Each of the two screws that shut a cabinet's door needs a fixed M6 nut inside the cabinet, and this part holds it on the right side wall. The screw's axis runs parallel to that wall, 12.2 mm from its inner face; a sleeve 16 mm outside and 13 mm inside stands on the part around the axis and reaches 14.1 mm forward to the door's inner face. The nut sits in an 8.7 mm hole with its body, 11 mm across and 4 mm high, on the far side from the door. The screw is tightened with 2 N m, which pulls with about 2 / (0.2 × 0.006) = 1.7 kN; the cabinet stands indoors, and 6,000 parts are needed a year.

An angle is enough: one leg lies on the wall and the other is a shelf for nut and sleeve. The screw draws the nut forward against the shelf while the sleeve pushes back on it, so the tightening force closes within the shelf and hardly loads the wall. Round the nut's body the shelf is sheared with 1,700 / (π × 11 × 1.9) = 26 MPa.

It is laser-cut from 1.9 mm DC01 and folded once, which needs no special tool at 6,000 a year. The inner bend radius is 1 mm, so the bend ends 9.3 mm from the screw's axis and the sleeve, 8 mm in radius, still stands on flat metal.

The shelf is 24 mm deep and 30 mm wide, which leaves a margin round the sleeve for tack welds. The leg is 26 mm long and is spot-welded to the wall. The hole is reamed to 8.7 mm because a clinch nut holds only in a close hole. Powder coating comes after welding.

The model, in OpenSCAD:

```openscad
// Nut bracket.

$fn = 96;

WIDTH = 362;
SHEET = 1.9;  // 14 gauge
BEND = 1;  // inner radius of the cabinet's folds
DOOR_GAP = 3;
BODY_Z = SHEET + DOOR_GAP;
BODY_W = WIDTH - 2 * BODY_Z;
INNER_W = BODY_W - 2 * SHEET;
DOOR_SCREW_X = 162;
NUT_BRACKET = [24, 26, 30];  // shelf, leg, width
CLINCH_HOLE_D = 8.7;  // for an M6 clinch nut
eps = 0.01;

shelf = NUT_BRACKET[0];
leg = NUT_BRACKET[1];
wide = NUT_BRACKET[2];
wall = INNER_W / 2 - DOOR_SCREW_X;

// Points of a quarter circle, from angle a to angle b.
function arc(centre, r, a, b, steps = $fn / 4) =
    [for (i = [0:steps]) let (t = a + (b - a) * i / steps) centre + r * [cos(t), sin(t)]];

// Section of the bent strip: its outer faces lie on x = wall and y = 0.
module folded() {
    centre = [wall - SHEET - BEND, -SHEET - BEND];
    polygon(concat(
        [[wall, -leg]],
        arc(centre, BEND + SHEET, 0, 90),
        [[wall - shelf, 0], [wall - shelf, -SHEET]],
        arc(centre, BEND, 90, 0),
        [[wall - SHEET, -leg]]
    ));
}

module bracket() {
    difference() {
        rotate([90, 0, 0])
            linear_extrude(height = wide, center = true)
                folded();
        translate([0, 0, -SHEET - eps])
            cylinder(d = CLINCH_HOLE_D, h = SHEET + 2 * eps);
    }
}

bracket();
```
